At the nose of a robot car, a start-gate sensor needs a raised seat. Use as datum the point on the chassis plate midway between two M3 screw holes, which are 19.6 mm apart across the car.

The sensor is 11.8 mm wide and 8.3 mm deep. Double-sided foam tape, 0.5 mm thick, holds it on its seat. Its seat is 20.5 mm above the plate and runs from 6.9 to 15.2 mm behind the datum.

A flat ribbon, 14.5 mm wide and 1.4 mm thick, climbs forward at 38 degrees below the seat. Its middle is 5.1 mm right of centre and, 5 mm behind the datum, 7.2 mm high. It must pass freely.

Plugs stand 5.8 mm ahead of the datum. In a crash a battery may slide to 17.9 mm behind it, and the 1 mm strap round the battery to 16.9 mm; stay clear of plugs and battery. Loads are the sensor's own weight and knocks from hands. We build 500 cars a year, for indoor use.

The seat lies behind the screws and above them, which suggests a Z: foot forward, upright, shelf backward. It is laser-cut from 1.2 mm S355 steel, bent twice and powder coated. Steel withstands knocks at this thickness, and the flat pattern needs no tool.

The upright is 35 mm wide. A slot through it, 27.5 x 3.3 mm, passes the ribbon. Centred on the part, it is long enough for the ribbon's offset, and its height leaves 0.3 mm above and below the 2.7 mm that the ribbon takes up on its slope through the sheet. The ribbon's right edge lies 12.35 mm from centre, where a 3 mm slot with 2 mm points would be only 2.1 mm high. So the points are 1 mm long, and the full height reaches 12.75 mm from centre. Between the slot and the nearest cut-out above it, 1.2 mm of steel remains.

Both bends have a 1.2 mm inner radius. The foot's 3.2 mm holes are far enough from the lower bend for M3 nuts to sit flat.

The shelf's middle tongue is 12.6 mm wide, a little more than the sensor. The shelf ends 16.9 mm behind the screws, 1 mm short of the sliding battery, though the strap may just touch it. Its outer rear corners would be sharp 46-degree points, which can cut a hand, so they are rounded to a 2 mm radius. The upright also has a second slot and small diamond cut-outs.

The part in CadQuery (millimetres):

```python
"""Sensor bracket.

x runs to the car's left, y backward and z up. The origin lies on the chassis plate, in the middle of the upright's front face, 4.4 mm behind the brief's datum.
"""

import math

import cadquery as cq

CLEAR = {1.6: 1.8, 2: 2.2, 2.5: 2.7, 3: 3.2}
BEND_R = 1.2
STAND_T = 1.2
STAND_W = 35
STAND_H = 20.5
STAND_SCREW_X, STAND_SCREW_Y = 9.8, -4.4
STAND_FOOT = [(STAND_W / 2, -2), (11.5, -8.8), (10, -7.6), (7, -7.6), (4.5, -4)]
SHELF = [(STAND_W / 2, 12.5), (7.3, 2.7), (6.3, 2.7), (6.3, 11.5), (5, 12.5), (2.6, 12.5), (0, 10.2)]
SHELF_R = 2  # on the outer rear corners, which hands can knock
SHELF_HOLE, SHELF_HOLE_AF = (14.5, 6), 3
RIBBON_SLOT, RIBBON_SLOT_Z, SIGHT_SLOT, SIGHT_SLOT_Z = (27.5, 3.3, 1), 7.2, (14, 2.8, 2), 14.9  # each slot's length, width and tip; the ribbon needs its slot's full width up to 12.35 from the middle
DIAMOND, DIAMOND_X, DIAMOND_Z, DART_W, DART_Z = (1.6, 2.8), (11.5, 15.2), 14.2, 2, 11.9


def both_sides(half):
    """The closed outline of which half is the side x >= 0."""
    return half + [(-x, y) for x, y in reversed(half) if x]


def pointed_slot(length, width, tip):
    return both_sides([(length / 2 - tip, width / 2), (length / 2, 0), (length / 2 - tip, -width / 2)])


def stand_foot():
    """The sensor bracket's foot up to its bend."""
    return (
        cq.Workplane("XY")
        .polyline(both_sides([(STAND_W / 2, -BEND_R), *STAND_FOOT]))
        .close()
        .pushPoints([(STAND_SCREW_X, STAND_SCREW_Y), (-STAND_SCREW_X, STAND_SCREW_Y)])
        .circle(CLEAR[3] / 2)
        .extrude(STAND_T)
    )


def stand_upright():
    """The sensor bracket's upright with both its bends."""
    outer = BEND_R + STAND_T
    upright = (
        cq.Workplane("YZ")
        .moveTo(-BEND_R, 0)
        .radiusArc((STAND_T, outer), -outer)
        .lineTo(STAND_T, STAND_H - outer)
        .radiusArc((outer, STAND_H - STAND_T), BEND_R)
        .lineTo(outer, STAND_H)
        .radiusArc((0, STAND_H - outer), -outer)
        .lineTo(0, outer)
        .radiusArc((-BEND_R, STAND_T), BEND_R)
        .close()
        .extrude(STAND_W / 2, both=True)
    )
    diamond = both_sides([(0, DIAMOND[1] / 2), (DIAMOND[0] / 2, 0), (0, -DIAMOND[1] / 2)])
    dart = both_sides([(DART_W / 2, 0), (0, -DART_W)])
    windows = [(pointed_slot(*RIBBON_SLOT), 0, RIBBON_SLOT_Z), (pointed_slot(*SIGHT_SLOT), 0, SIGHT_SLOT_Z)]
    for side in (1, -1):
        windows += [(diamond, side * x, DIAMOND_Z) for x in DIAMOND_X]
        windows.append((dart, side * sum(DIAMOND_X) / 2, DART_Z))
    for outline, x, z in windows:
        upright = upright.cut(cq.Workplane("XZ", origin=(x, 0, z)).polyline(outline).close().extrude(-STAND_T))
    return upright


def stand_shelf():
    """The sensor bracket's shelf behind its bend."""
    shelf = (
        cq.Workplane("XY", origin=(0, 0, STAND_H - STAND_T))
        .polyline(both_sides([(STAND_W / 2, BEND_R + STAND_T), *SHELF]))
        .close()
        .extrude(STAND_T)
        .edges("|Z and >Y")
        .edges("<X or >X")
        .fillet(SHELF_R)
    )
    # local x runs along y, so that the hexagons have corners to front and rear
    holes = (
        cq.Workplane(cq.Plane((0, 0, STAND_H - STAND_T), (0, 1, 0), (0, 0, 1)))
        .pushPoints([(SHELF_HOLE[1], SHELF_HOLE[0]), (SHELF_HOLE[1], -SHELF_HOLE[0])])
        .polygon(6, SHELF_HOLE_AF / math.cos(math.pi / 6))
        .extrude(STAND_T)
    )
    return shelf.cut(holes)


result = stand_upright().union(stand_foot()).union(stand_shelf())
```
